The cart's lid is a 3 mm polycarbonate canopy, and a metal hinge arm lifts it on each side. I need the piece that joins the left arm to the canopy, in the corner where roof meets side wall. The canopy can't be drilled there: it is the finished outside.

Datum: the arm's outer face and its front screw. Two M5 screws come outward through the 8 mm arm. The second is 50 behind the first and 8 lower. The canopy's side wall is about 21.5 outboard of the arm and leans in 3 degrees toward the top. Its roof is about 24 above each screw and slopes down to the rear with them. The inside corner has a 7 mm radius.

The gas strut puts up to 12 N m through the joint, in the arm's plane. It also stops the open lid: if a hand pushes the lid further back, the strut's end stop can pull with 1.5 kN, 45 from the hinge, which makes 68 N m. 20 a year; the lid comes off for service now and then.

With no screws through the canopy, this has to be a glued block, and glue wants an even gap. The canopy's inside leans, slopes and rounds all at once. Sintered PA12 copies it directly, 0.1 short for the glue, with no tool to pay for. Sintering scatters by about 0.3, more than that gap, so each block is tried dry in its canopy, its high spots are sanded off, and the glue is a methacrylate that fills gaps up to 1 mm.

The block is 90 long, 20 beyond each screw. It fills the corner up to the roof and out to the side wall, so both faces are bonded. The underside slopes with the screws. The inboard face is flat, for the arm.

The screws are 50.6 apart, so 12 N m loads each with 237 N. The end stop's 68 N m makes that 1340 N, which presses the nylon round an insert 8 long with 26 MPa; sintered PA12 bears about 45. The bond on the side wall, about 90 x 25, then sees 2 MPa of shear, where methacrylate on sanded faces holds 5 or more. Nylon threads would wear as the lid comes off and on, so two 6.4 mm holes, 12 deep, take melted-in M5 inserts. About 9 mm of nylon remains behind them. The usual M5 insert of this kind wants that size: a 6 mm hole is 0.4 too small, and the nylon that the insert then melts away would well up under the arm.

The model, in CadQuery:

```python
"""Left lid block, drawn where it sits in the cart: x runs to the rear, y to the right, z up.
The arm's outer face is y = -213, and the front screw is at x = 70, z = 846."""

import math
import cadquery as cq

WALL = 3  # all panels
BOND = 0.1  # glue line behind a panel
CANOPY = [
    (-517, 590, 11), (-513, 640, 11), (-499, 722, 11), (-474, 801, 11), (-446, 848, 10), (-418, 871, 9), (-375, 884, 8),
    (-280, 894, 7), (-170, 896, 7), (-70, 890, 7), (30, 878, 7), (130, 861, 6), (270, 833, 5),
]
CANOPY_SPAN, CANOPY_HALF, CANOPY_LEAN, CANOPY_EDGE_R = 240, 249, 3, 10
VISOR_Z = 629
ARM_Y = 213
ARM_SCREWS = ((70, 846), (120, 838))


def spread(start, end, step):
    """Even values from start to end, about step apart."""
    count = max(round(abs(end - start) / step), 2)
    return [start + (end - start) * k / count for k in range(count + 1)]


def smooth(rows):
    """A natural cubic spline through rows that begin with x, z: its length, and the row at any distance along it."""
    steps = [math.dist(a[:2], b[:2]) for a, b in zip(rows, rows[1:])]
    knots = [0]
    for step in steps:
        knots.append(knots[-1] + step)
    columns = []
    for values in zip(*rows):
        bends = [0.0] * len(rows)
        for _ in range(40):
            for k, (a, b) in enumerate(zip(steps, steps[1:]), 1):
                kink = (values[k + 1] - values[k]) / b - (values[k] - values[k - 1]) / a
                bends[k] = (6 * kink - a * bends[k - 1] - b * bends[k + 1]) / (2 * (a + b))
        columns.append((values, bends))

    def row(s):
        k = min(max(sum(knot <= s for knot in knots) - 1, 0), len(steps) - 1)
        t = (s - knots[k]) / steps[k]
        return [v[k] * (1 - t) + v[k + 1] * t + (m[k] * ((1 - t) ** 3 - 1 + t) + m[k + 1] * (t**3 - t)) * steps[k] ** 2 / 6 for v, m in columns]

    return knots[-1], row


def outward(row, s):
    """The outward normal of a side-view curve that runs from front to rear."""
    a, b = row(s - 0.5), row(s + 0.5)
    return cq.Vector(a[1] - b[1], 0, b[0] - a[0]).normalized()


CANOPY_LENGTH, canopy = smooth(CANOPY)


def canopy_half(z):
    return CANOPY_HALF - (z - VISOR_Z) * math.tan(math.radians(CANOPY_LEAN))


def on_canopy(s, y, inset=0):
    x, z, crown = canopy(s)
    return cq.Vector(x, y, z) + outward(canopy, s) * (crown * (1 - (y / CANOPY_SPAN) ** 2) - inset)


def canopy_body(inset, bottom=600, end=262):
    """The solid under the canopy's outside, less inset all round."""
    def section(y):
        edge = [on_canopy(s, y, inset) for s in spread(0, CANOPY_LENGTH, 30)]
        return (
            cq.Workplane("XZ", origin=(0, y, 0))
            .spline([(p.x, p.z) for p in edge], parameters=list(range(len(edge))))
            .lineTo(edge[-1].x, 560)
            .lineTo(edge[0].x, 560)
            .close()
            .val()
        )

    sides = (
        cq.Workplane("YZ", origin=(end, 0, 0))
        .polyline([(side * (canopy_half(z) - inset), z) for side, z in ((-1, bottom), (1, bottom), (1, 930), (-1, 930))])
        .close()
        .extrude(-900)
    )
    body = cq.Workplane(obj=cq.Solid.makeLoft([section(y) for y in (-270, 0, 270)])).intersect(sides)
    return body.edges().sort(lambda e: e.Length())[-2:].fillet(CANOPY_EDGE_R - inset)


def make_right_lid_block():
    """Bonded in the corner of the canopy's roof and side."""
    (front, high), (rear, low) = ARM_SCREWS
    return (
        cq.Workplane("XZ", origin=(0, ARM_Y, 0))
        .polyline([(front - 20, high - 8), (rear + 20, low - 14), (rear + 20, 900), (front - 20, 900)])
        .close()
        .extrude(-40)
        .intersect(canopy_body(WALL + BOND))
        .pushPoints(ARM_SCREWS)
        .hole(6.4, 12)  # for melted-in M5 inserts
    )


result = make_right_lid_block().mirror("XZ")
```
